Needed: 3,000 a year of the rail that joins two corner legs at the front or rear of a cabinet plinth, and also carries a support for floor tiles.

Datum: mid-length, on the rail's outer face, at the height of the leg bolts; x along the rail, y inward, z up.

- The legs' inner faces lie on y = 0. M6 x 12 bolts come through them at x ±211 and ±252.5, z 0, passing 3 mm of leg; at some settings those at ±252.5 pass 6 mm.
- The tile support hangs outside on two M6 bolts at x ±182, z -5. A castor midway between them pulls each outward with 1.8 kN; in line with one, it pulls that one with up to 3.6 kN. Its weight of 2.45 kN also bears down on them.
- Side rails 48 mm high, centred on z 0, meet this one at each end. Their webs' inner faces are at x ±270, and their flanges end on 45-degree lines from x 268, y 4.5 to x 248, y 24.5, and mirrored.
- One installer tightens every bolt from outside, with one tool.
- Dry, indoors.

The pull of the tile support decides this rail: up to 3.6 kN at one point of a flat web. I make it a channel of 3 mm galvanised DX51D, 48 mm high with 24 mm flanges turned inward. The flanges stiffen the web's edges and leave the outside flat against the legs.

It is punched and folded twice. Six 8.75 mm holes take M6 clinch nuts, pressed in from inside, so every bolt goes in from outside with one spanner. The 3 mm web suits a nut with a 2.2 mm shank. Through 6 mm of leg, a 12 mm bolt still engages 5.2 mm of thread.

The length is 531 mm, which ends 4.5 mm short of each side rail's web. The flanges would run into those of the side rails at the same height, so their ends are mitred at 45 degrees and leave a 0.7 mm gap.

CAD program (CadQuery, mm):

```python
"""Cross rail."""

import cadquery as cq

WIDTH = 550
SEAM = 0.5  # between folded edges
LEG_T = 3  # set by the rated load on the seat
LEG_FRONT = 73
UPPER_L = 190
LOWER_L = 190
STEP, HOLES = 25, 7
COLUMN = 22.5  # from the upper leg's corner to its holes
END = 15  # from a leg's open end to its first hole
EDGE = 9  # from a leg's free edge to the outer frame bolt
RAIL_H, RAIL_FLANGE = 48, 24
CROSS_T = LEG_T  # front and rear rails: set by the pull of the ledge bolts on their webs
CROSS_INSET = LEG_T + 2 * CROSS_T + SEAM  # from the upper leg's corner to a rail's end
LEDGE_T = LEG_T
LEDGE_BOLTS = 364
THICK_TILE = 40
SLOT_TOP = 4 * LEDGE_T
BOLT_D = 6
CLINCH_HOLE = 8.75
PAD_H = 8
SPANNER_ROOM = 6
BUSH_FLANGE = 1.5
Z_SOLE = PAD_H + SPANNER_ROOM + BUSH_FLANGE
Z_LAP = Z_SOLE + LOWER_L - END
Z_SEAT = Z_LAP - END + UPPER_L
Z_RAIL = Z_LAP + (HOLES - 2) * STEP
Z_LEDGE_BOLT = Z_SEAT - THICK_TILE - SLOT_TOP - BOLT_D / 2
CROSS_L = WIDTH - 2 * CROSS_INSET
CROSS_NUTS = [(WIDTH / 2 - COLUMN, 0), (WIDTH / 2 - LEG_FRONT + EDGE, 0), (LEDGE_BOLTS / 2, Z_LEDGE_BOLT - Z_RAIL)]


def mitre(t):
    """A rail's flange is mitred from its edge to its bend."""
    return RAIL_FLANGE - 2 * t


length = CROSS_L
t = CROSS_T
nuts = CROSS_NUTS

inside = (
    cq.Workplane("XY", origin=(0, t, 0))
    .box(length, RAIL_FLANGE - t, RAIL_H - 2 * t, centered=(True, False, True))
    .edges("|X and <Y")
    .fillet(t)
)
mitres = (
    cq.Workplane("XY")
    .pushPoints([(-length / 2, RAIL_FLANGE), (length / 2, RAIL_FLANGE)])
    .polygon(4, 2 * mitre(t))
    .extrude(RAIL_H, both=True)
)
nut_holes = (
    cq.Workplane("XZ")
    .pushPoints([(s * x, z) for x, z in nuts for s in (-1, 1)])
    .circle(CLINCH_HOLE / 2)
    .extrude(-t)
)

rail = (
    cq.Workplane("XY")
    .box(length, RAIL_FLANGE, RAIL_H, centered=(True, False, True))
    .edges("|X and <Y")
    .fillet(2 * t)
    .cut(inside)
    .cut(mitres)
    .cut(nut_holes)
)

result = rail
```
